On the front end of a stepper motor's stator, coil ends must cross twelve steel poles without touching metal. Please design the insulator, 20,000 a year. Heights are from the stack's face, radii from the axis.

The poles are 5 mm wide, every 30° from 0°, with slots between them from 27.5 to 37.5 mm. Slot liners stand 3.2 mm out of the stack and are pushed in through this part from outside. A 1.8 mm needle then winds the coils, passing midway between poles at the inner edge. The wire builds up 1.3 mm at radius 28 and 4.4 mm at radius 37.

The stack has four 2.5 mm locating holes at radius 41, at 30° and every 90° seen from outside. The metal cap leaves 11 mm of height, between a boss of radius 25.9 and flats at 39.2 mm, with bays 5.4 mm wide over the holes. The wire carries 325 V and reaches 127 °C.

Wire has to cross above the liners' 3.2 mm ends, so the plate is 3.5 mm thick. It is moulded in flame-retardant nylon with 30 % glass, which gives all twelve fingers, their walls and the dowels in one shot from a two-plate mould.

Each finger lies on a pole between an inner cheek 7 mm high and an outer wall 8.5 mm high. The coil reaches 3.5 + 1.3 = 4.8 mm at the cheek and 7.9 mm at the wall, so both hold it. The finger's top edges are broken by 0.4 mm for the wire, and its underside is hollowed to even out the wall.

The windows over the slots widen by 2° toward the outside and funnel the liners in. Gaps of 2.4 mm between the cheeks leave the needle (2.4 - 1.8) / 2 = 0.3 mm a side. The dowels' play lets the part sit (2.5 - 2.2) / 2 = 0.15 mm off, so at worst 0.15 mm is left. Gaps of 2 mm would leave only 0.1 mm a side, and the needle could rub on a cheek by 0.05 mm. Four ears carry tapered dowels, 2.2 mm thick and 3 mm long, into the stack's holes.

The part in build123d (millimetres):

```python
"""End insulator."""

from math import cos, radians, sin, tan
from build123d import *

POLES, POLE_W = 12, 5
POLE_STEP = 360 / POLES
SHOE, YOKE, SLOT_R = 27.5, 37.5, 1  # from the axis to the back of a pole shoe and to the slot's floor
DOWEL_AT = 41
DOWEL_ANGLE = 60
PLATE_T, PLATE_IN, PLATE_OUT, FINGER_EDGE = 3.5, 26.1, 39, 0.4
WINDOW_PLAY, WINDOW_FUNNEL, NEEDLE_GAP = 0.15, 2, 2.4  # the windows widen by so many degrees toward the side that the liners come from
CHEEK_T, CHEEK_H, WALL_T, WALL_H = 1.1, 7, 1.2, 8.5
FINGER_CORE_W, FINGER_CORE_LENGTH, FINGER_CORE_DEPTH = 2.2, 8.5, 2.3
EAR_W, EAR_T, DOWEL_D, DOWEL_H = 4, 1.8, 2.2, 3
SHELF_UNDER = 9.5
SHELF_T = 2
SHELF_TOP = SHELF_UNDER + SHELF_T
LEAD_IN = 0.4
DRAFT_OUT = 1
DRAFT_IN = 2
DRAFT_PLASTIC = 0.6
DOWN = (Align.CENTER, Align.CENTER, Align.MAX)


def turned(x, y, angle):
    """The point x, y turned about the axis."""
    a = radians(angle)
    return x * cos(a) - y * sin(a), x * sin(a) + y * cos(a)


def slope(height, angle):
    return height * tan(radians(angle))


SIDES = range(0, 360, 90)
DOWELS = [turned(DOWEL_AT, 0, DOWEL_ANGLE + a) for a in SIDES]
POLE_ANGLES = [180 + k * POLE_STEP for k in range(POLES)]


def rounded(corners):
    with BuildSketch() as shape:
        with BuildLine():
            Polyline(*[c[:2] for c in corners], close=True)
        make_face()
        for radius in sorted({c[2] for c in corners} - {0}):
            spots = [Vector(c[:2]) for c in corners if c[2] == radius]
            fillet([v for v in shape.vertices() if any((Vector(v) - s).length < 1e-4 for s in spots)], radius)
    return shape.sketch


def twelve_corners(across, radius=0):
    """A twelve-sided outline with a flat at each pole, this far from the axis."""
    return [(*turned(across, slope(across, POLE_STEP / 2), a), radius) for a in POLE_ANGLES]


def slot_corners(inset=0, radius=0):
    """The winding slot between the pole on +x and the next one."""
    side, inner, outer = POLE_W / 2 + inset, SHOE + inset, YOKE - inset
    near = [(inner, slope(inner, POLE_STEP / 2), 0), (inner, side, radius), (outer, side, radius), (outer, slope(outer, POLE_STEP / 2), radius)]
    return near + [(*turned(x, -y, POLE_STEP), r) for x, y, r in (near[2], near[1])]


def liner_windows(rear):
    """The windows in an insulator's plate, one over each slot."""
    with BuildPart() as windows:
        with BuildSketch(Plane.XY.offset(PLATE_T if rear else 0)):
            with PolarLocations(0, POLES):
                add(rounded(slot_corners(-WINDOW_PLAY, SLOT_R)))
        extrude(amount=-PLATE_T if rear else PLATE_T, taper=-WINDOW_FUNNEL)
    return windows.part


def drafted_ring(inner, outer, start, end):
    """A twelve-sided wall between these two z, with its sizes as they would be at z = 0."""
    lean = slope(start, DRAFT_PLASTIC)
    with BuildPart() as ring:
        extrude(Pos(0, 0, start) * rounded(twelve_corners(outer - lean)), end - start, taper=DRAFT_PLASTIC)
        extrude(Pos(0, 0, start) * rounded(twelve_corners(inner + lean)), end - start, taper=-DRAFT_PLASTIC, mode=Mode.SUBTRACT)
    return ring.part


def finger_cores():
    with BuildPart() as cores:
        with BuildSketch():
            with PolarLocations((SHOE + YOKE) / 2, POLES):
                SlotOverall(FINGER_CORE_LENGTH, FINGER_CORE_W)
        extrude(amount=FINGER_CORE_DEPTH, taper=DRAFT_OUT)
    return cores.part


rear = False

ear = DOWEL_ANGLE if rear else 180 - DOWEL_ANGLE
side = POLE_W / 2 - WINDOW_PLAY - (0 if rear else slope(PLATE_T, WINDOW_FUNNEL))
edge = rounded([(side - FINGER_EDGE, PLATE_T, 0), (side, PLATE_T - FINGER_EDGE, 0), (side + 2, PLATE_T - FINGER_EDGE, 0), (side + 2, PLATE_T, 0)])
with BuildPart() as edges:
    for face in (edge, mirror(edge, Plane.YZ, mode=Mode.PRIVATE)):
        extrude(Plane.YZ.offset(SHOE) * face, YOKE - SHOE, dir=(1, 0, 0))
with BuildPart() as body:
    add(drafted_ring(PLATE_IN, PLATE_OUT, 0, PLATE_T))
    add(drafted_ring(PLATE_IN, PLATE_IN + CHEEK_T, PLATE_T, CHEEK_H))
    add(drafted_ring(PLATE_OUT - WALL_T, PLATE_OUT, PLATE_T, SHELF_TOP if rear else WALL_H))
    with BuildSketch():  # ears
        with PolarLocations(DOWEL_AT - EAR_W / 2, len(DOWELS), ear):
            SlotCenterToCenter(EAR_W, EAR_W)
    extrude(amount=EAR_T, taper=DRAFT_OUT)
    with PolarLocations(DOWEL_AT, len(DOWELS), ear):  # dowels
        Cone(DOWEL_D / 2 - slope(DOWEL_H, DRAFT_IN), DOWEL_D / 2, DOWEL_H, align=DOWN)
    chamfer(body.edges().group_by(Axis.Z)[0], LEAD_IN)
    add(liner_windows(rear), mode=Mode.SUBTRACT)
    add(finger_cores(), mode=Mode.SUBTRACT)
    with BuildSketch():  # the needle's way between two cheeks, with room for the dowels' play
        with PolarLocations(SHOE, POLES, POLE_STEP / 2):
            Rectangle(4, NEEDLE_GAP)
    extrude(amount=CHEEK_H, taper=-DRAFT_PLASTIC, mode=Mode.SUBTRACT)
    with PolarLocations(0, POLES):  # the fingers' edges are broken for the wire
        add(edges.part, mode=Mode.SUBTRACT)

result = body.part
```
